Design the capillary that senses flow in a thermal gas flow controller. Two heater windings on it show how gas shifts the heat.

- Datum: the underside of a 316L base. The base's floor is 5 mm thick, with two 0.75 mm holes 24 mm apart. The joints there must be gas-tight.
- The heated part runs straight between the holes' axes, 28 mm above the datum.
- Two windings, each 5 mm long and 0.6 mm apart, sit at its middle. A shuttle winds them on after the joints are made.
- Aluminium lands cool the straight part from 7 to 9 mm either side of the middle. Beyond them, channels 5 mm wide run down.
- It passes 0.7 sccm of silicon tetrachloride (1.0 × 10⁻⁵ Pa·s) at 10 kPa absolute and 20 °C for about 64 Pa.
- Proof pressure: 45 bar.
- The gas forms acid with moisture.
- Yearly need: 3,000.

Bore and length set the sensor's share of the gas. The loop is about 78 mm long, and 0.7 sccm is 7.6 cm³/min at 10 kPa. With a 0.5 mm bore, 128μLQ/πd⁴ gives 64 Pa. A 0.4 mm bore would pass only 41% as much.

At 0.7 mm outside, the wall is 0.1 mm. It carries little heat along the tube, yet its hoop stress at proof is only 4.5 × 0.25/0.1 = 11 MPa.

I bend one length of 316L tube, so the only joints are at its ends. Being the same steel as the base, it can be laser-welded there without filler. Each end stands 0.2 mm below the base, as metal for the laser to melt.

Both bends have a 2.5 mm centreline radius. The top then stays straight to 9.5 mm from the middle, just past the cooling lands. The legs leave 23.3 mm between them for the winding shuttle.

The part in CadQuery (millimetres):

```python
"""Sensor tube. z = 0 is at its ends, 0.2 below the underside of the base."""

import cadquery as cq

TAP_SPAN = 24
BASE_FLOOR = 5
TUBE_D = 0.7
TUBE_BORE = 0.5
TUBE_R = 2.5
TUBE_PROUD = 0.2  # the ends that the laser melts into the base
HEATED_Z = 23
TUBE_H = TUBE_PROUD + BASE_FLOOR + HEATED_Z

x = TAP_SPAN / 2
path = (
    cq.Workplane("XZ")
    .moveTo(-x, 0)
    .lineTo(-x, TUBE_H - TUBE_R)
    .tangentArcPoint((-x + TUBE_R, TUBE_H), relative=False)
    .lineTo(x - TUBE_R, TUBE_H)
    .tangentArcPoint((x, TUBE_H - TUBE_R), relative=False)
    .lineTo(x, 0)
    .wire()
)
tube = (
    cq.Workplane("XY", origin=(-x, 0, 0))
    .circle(TUBE_D / 2)
    .circle(TUBE_BORE / 2)
    .sweep(path)
)

result = tube
```
